- Job: close the battery box under a small flying toy, carry the 7 g cell, and open by thumb without tools.
- Datum: toy's centre axis, floor at z = 0, tail toward -x. The door slides off toward the tail.
- Box: belly face at z = 4, 0.75 mm thick; half sizes 21.3 x 14.2 at the belly, widening 0.7 degrees upward. Its tail end is missing behind x = -17.6, along a seam that leans 3 degrees tailward up to z = 23.
- Belly opening: 19.2 wide, to x = 14. A tongue of the belly enters it, narrowing from 11.6 wide at x = 14 to 5.2 at x = 10.
- Along the tongue and the belly beyond it: a ridge 0.8 high, with a sloping back from x = 17.6 to 18.2.
- Rails over the opening's long edges: underside at z = 4.85, inner faces at y = ±8.85.
- Cell: underside at z = 7.4, 17 wide.
- Must stay shut in a 1.5 m fall; opening force 5 to 10 N.
- 200,000 yearly.

One thumb must open this door, and a fall must not. I mould it in polypropylene, which stands repeated bending, as one piece with the missing tail end of the box. A 0.2 mm gap runs round the seam.

Four lugs reach over the box's floor and hold the door up, two at the tip and two at the seam. The catch is an arm 4.6 mm wide that tapers from 1.65 mm at its root. Its barb drops 0.7 mm behind the ridge, 7.8 mm from the root. Lifting it strains the root by at most 1.5 x 1.65 x 0.7 / 7.8² = 2.8%, which polypropylene takes. A push on the door makes the ridge's slope lift the barb.

The cell lies on two ribs, 0.75 mm thick. They run into the catch's root, where a cross bridge stiffens it. Outside, grip ribs and an arrow stand out 0.25 mm. The arrow points to the tail, the way the door opens: a triangle at its default turn would point to the nose, so I turn it half round. Its centre lies at x = 6, so that its tip clears the grip ribs by 0.4 mm; at x = 5.6 it would touch them. The mould needs no slide.

The model, in CadQuery:

```python
"""Battery door."""

import math
import cadquery as cq

WALL = 0.75
DRAFT = 0.7  # degrees
SHUT_OFF = 3  # degrees of lean on tall edges along which a mould's halves shut on each other
PLAY = 0.1
BODY_X = 23
BODY_BOTTOM = 23
BELLY = 4
BOX_X, BOX_Y = 21.3, 14.2  # half sizes
DOOR_SEAM_X, DOOR_TIP_X, DOOR_NOTCH_X = -17.6, 14, 10
DOOR_Y, NOTCH_MOUTH_Y, NOTCH_ROOT_Y = 9.6, 5.8, 2.6  # half sizes
DOOR_GAP = 0.2
FLOOR = BELLY + WALL
BAY_Y = 8.85
CATCH_W, CATCH_T, CATCH_X, CATCH_DEPTH, CATCH_BRIDGE = 4.6, 1.65, 18.2, 0.7, 1.4
CATCH_PAD, CATCH_RUN = 0.8, 0.6  # height of the ridge and run of its back, which holds the door to about 7 N
LUG_W, LUG_L, TIP_LUG_Y, SEAM_LUG_Y = 2, 2.8, 7.4, 11.9
CELL_RIB_Y = 3.6
GRIP_X, GRIP_PITCH, GRIP_L, ARROW_X, ARROW_R, RELIEF = 2, 1.1, 10, 6, 2.2, 0.25
GRIP_SPOT_D = 2.2  # round spot amid the grip ribs
CELL_Z = 7.4


def lean(height, angle=DRAFT):
    """What a drafted wall loses over that height."""
    return height * math.tan(math.radians(angle))


def across(points, width, y=0):
    """A side view (x, z), extruded to that width about y."""
    return cq.Workplane("XZ", origin=(0, y, 0)).polyline(points).close().extrude(width / 2, both=True)


def along(points, x0, x1):
    """An end view (y, z), extruded from x0 to x1."""
    return cq.Workplane("YZ", origin=(x0, 0, 0)).polyline(points).close().extrude(x1 - x0)


def behind_shut_off(x, z, bottom, top, width, back=-BODY_X - 2):
    """The room at -x of a face through x, z that leans back by the shut-off angle as it rises."""
    return across([(back, bottom), (x + lean(z - bottom, SHUT_OFF), bottom), (x - lean(top - z, SHUT_OFF), top), (back, top)], width)


def box_outline(inset=0):
    """The battery box where it leaves the body; it narrows to BOX_X and BOX_Y at the belly."""
    grow = lean(BODY_BOTTOM + WALL - BELLY) - inset
    return cq.Sketch().rect(2 * (BOX_X + grow), 2 * (BOX_Y + grow)).vertices().fillet(1.4 + grow).reset()


def battery_box(inset=0):
    top = BODY_BOTTOM + WALL
    downward = cq.Plane(origin=(0, 0, top), xDir=(1, 0, 0), normal=(0, 0, -1))
    box = cq.Workplane(downward).placeSketch(box_outline(inset)).extrude(top - BELLY - inset, taper=DRAFT)
    if not inset:
        box = box.faces("<Z").edges().fillet(0.7)
    return box


def door_tongue(gap=0):
    """The door's flat part, with the notch at its tip; gap takes it in from the opening."""
    side = [(DOOR_SEAM_X - 1, DOOR_Y - gap), (DOOR_TIP_X - gap, DOOR_Y - gap), (DOOR_TIP_X - gap, NOTCH_MOUTH_Y + gap / 2), (DOOR_NOTCH_X - gap, NOTCH_ROOT_Y + gap / 2)]
    outline = [(x, -y) for x, y in side] + side[::-1]
    return cq.Workplane("XY", origin=(0, 0, BELLY)).polyline(outline).close().extrude(WALL)


def box_end(gap=0):
    """The tail end of the battery box, which belongs to the door."""
    # up the box's flanks the seam leans toward the tail
    return behind_shut_off(DOOR_SEAM_X - gap, BELLY, 0, BODY_BOTTOM - gap, 2 * BOX_Y + 2)


CATCH_Z = FLOOR + CATCH_PAD + PLAY  # underside of the catch's arm
CATCH_ROOT = DOOR_NOTCH_X - DOOR_GAP


def lug(x):
    return [(x - 1.5, FLOOR), (x, FLOOR), (x, FLOOR + PLAY), (x + LUG_L - 0.6, FLOOR + PLAY), (x + LUG_L, FLOOR + 0.3), (x + LUG_L, FLOOR + 1), (x - 1.5, FLOOR + 1)]


def make_door():
    door = battery_box().cut(battery_box(WALL)).intersect(box_end(DOOR_GAP))
    door = door.union(door_tongue(DOOR_GAP))
    # four lugs that slide in over the box's floor
    for s in (1, -1):
        door = door.union(across(lug(DOOR_TIP_X - DOOR_GAP), LUG_W, s * TIP_LUG_Y))
        door = door.union(across(lug(DOOR_SEAM_X - DOOR_GAP - 0.05), LUG_W, s * SEAM_LUG_Y))
        # rib that the cell lies on; it runs at full height into the catch's root
        door = door.union(across([(WALL / 2 - BOX_X, FLOOR), (CATCH_ROOT, FLOOR), (CATCH_ROOT, CATCH_Z + CATCH_T), (CATCH_ROOT - CATCH_BRIDGE, CELL_Z), (WALL / 2 - BOX_X, CELL_Z)], WALL, s * CELL_RIB_Y))
    # a bridge from rail to rail carries the tapered spring arm, whose barb drops behind the ridge
    side = [(BAY_Y - 0.35, FLOOR), (BAY_Y - 0.35, FLOOR + 1.2), (CELL_RIB_Y + 1, CATCH_Z + CATCH_T)]
    door = door.union(along(side + [(-y, z) for y, z in side[::-1]], CATCH_ROOT - CATCH_BRIDGE, CATCH_ROOT))
    slope = CATCH_RUN / CATCH_PAD
    barb = CATCH_X - CATCH_RUN - PLAY * slope + 0.05
    door = door.union(across([(CATCH_ROOT - 1.2, FLOOR), (CATCH_ROOT, FLOOR), (CATCH_ROOT, CATCH_Z), (barb, CATCH_Z), (barb + (CATCH_DEPTH + PLAY) * slope, CATCH_Z - CATCH_DEPTH - PLAY), (barb + 0.9, CATCH_Z - CATCH_DEPTH - PLAY),
                              (barb + 2, CATCH_Z + 0.1), (barb + 2, CATCH_Z + WALL), (CATCH_ROOT, CATCH_Z + CATCH_T), (CATCH_ROOT - 1.2, CATCH_Z + CATCH_T)], CATCH_W))
    # grip ribs, and an arrow that points to the tail, the way the door opens
    grip = cq.Workplane("XY", origin=(GRIP_X, 0, BELLY))
    ribs = grip.rarray(GRIP_PITCH, 1, 3, 1).slot2D(GRIP_L, 0.6, 90).extrude(-RELIEF)
    spot = cq.Workplane("XY", origin=(GRIP_X, 0, BELLY)).circle(GRIP_SPOT_D / 2).extrude(-RELIEF)
    arrow = (
        cq.Workplane("XY", origin=(ARROW_X, 0, BELLY))
        .transformed(rotate=(0, 0, 180))
        .polygon(3, 2 * ARROW_R)
        .extrude(-RELIEF)
    )
    return door.union(ribs.union(spot)).union(arrow)


result = make_door()
```
